- First gear on the motor that turns a robot vacuum's main brush.
- Datum: the motor's mounting face.
- Shaft: 2.3 mm with a flat 0.3 mm deep, ending at 13 mm.
- It drives a nylon wheel of 40 teeth, module 0.8, 20° pressure angle, profile shift -0.3, at a centre distance of 20.8 mm. That wheel's teeth lie from 9.3 to 13.3 mm.
- Free room along the shaft: 4.5 to 13.7 mm.
- About 8,600 rpm. A jammed brush puts 0.021 N·m on the shaft.
- It runs without service for the product's life, in a closed case.
- 30,000 a year.

The centre distance sets the teeth: 20.8 × 2 / 0.8 - 40 = 12. So few teeth would be undercut at 20°, which starts below 17. A profile shift of (17 - 12) / 17 = 0.29 avoids that, and +0.3 also matches the wheel.

Acetal runs well against nylon with little grease, and injection moulding forms the teeth and the D-shaped bore in one shot. At a jam the tooth force is 0.021 N·m / 4.8 mm = 4.4 N. Over 4 mm of face that gives roughly 4.4 / (4 × 0.8 × 0.3) = 5 MPa, so strength is no issue.

The pinion is 4.6 mm long, 0.6 more than the wheel's teeth, so that pressing it on a little short doesn't lose face width. The bore is 0.04 mm under the shaft's size for a press fit, and the flat carries the torque. Both mouths are chamfered, so it can go on either way round.

CAD program (CadQuery, mm):

```python
"""Roller pinion, drawn from its end toward the motor: z = 0 lies 8.7 mm from the motor's mounting face."""

import math
import cadquery as cq

LEAD_IN = 0.3
MOTOR_385 = dict(d=27.7, body=37.8, boss=10, boss_h=2, shaft=2.3, reach=13, pitch=16, thread=2.5)
SHAFT_FLAT = 0.3
SHAFT_PRESS = 0.04


def polar(r, angle):
    return r * math.cos(math.radians(angle)), r * math.sin(math.radians(angle))


ROLLER_STAGES = [(0.8, 12, 40, 0.3), (0.8, 14, 30, 0.3)]


def teeth(stage):
    """Involute outline of a stage's pinion, 20 degrees, with a tooth on +x and 0.16 module of backlash."""
    m, z, shift = stage[0], stage[1], stage[3]
    pressure, involute = math.radians(20), lambda a: math.tan(a) - a
    base, root, tip = m * z / 2 * math.cos(pressure), m * (z / 2 + shift - 1.25), m * (z / 2 + shift + 0.85)
    half = lambda r: math.degrees((math.pi / 2 + 2 * shift * math.tan(pressure) - 0.08) / z + involute(pressure) - involute(math.acos(min(base / r, 1))))
    middle = base + 0.45 * (tip - base)
    outline = cq.Workplane("XY").moveTo(*polar(root, -half(base)))
    for a in (360 * k / z for k in range(z)):
        outline = (
            outline.lineTo(*polar(base, a - half(base)))
            .threePointArc(polar(middle, a - half(middle)), polar(tip, a - half(tip)))
            .lineTo(*polar(tip, a + half(tip)))
            .threePointArc(polar(middle, a + half(middle)), polar(base, a + half(base)))
            .lineTo(*polar(root, a + half(base)))
        )
        if a < 360 * (z - 1.5) / z:
            outline = outline.lineTo(*polar(root, a + 360 / z - half(base)))
    return outline.close()


def lead_in(d, mouth, way, size=LEAD_IN):
    """Chamfer at the mouth of a bore; way points into it."""
    depth = size + 0.05
    return cq.Workplane(obj=cq.Solid.makeCone(
        d / 2 + size, d / 2 + size - depth, depth, cq.Vector(0, 0, mouth), cq.Vector(0, 0, way)
    ))


def d_cut(d):
    """Section of a motor's shaft, with its flat toward +x."""
    x = d / 2 - SHAFT_FLAT
    y = math.sqrt((d / 2) ** 2 - x ** 2)
    return cq.Workplane("XY").moveTo(x, y).threePointArc((-d / 2, 0), (x, -y)).close()


stage = ROLLER_STAGES[0]
motor = MOTOR_385
length = 4.6
bore = motor["shaft"] - SHAFT_PRESS

gear = teeth(stage).extrude(length).cut(d_cut(bore).extrude(length))
for mouth, way in ((0, 1), (length, -1)):
    gear = gear.cut(lead_in(bore, mouth, way))

result = gear
```
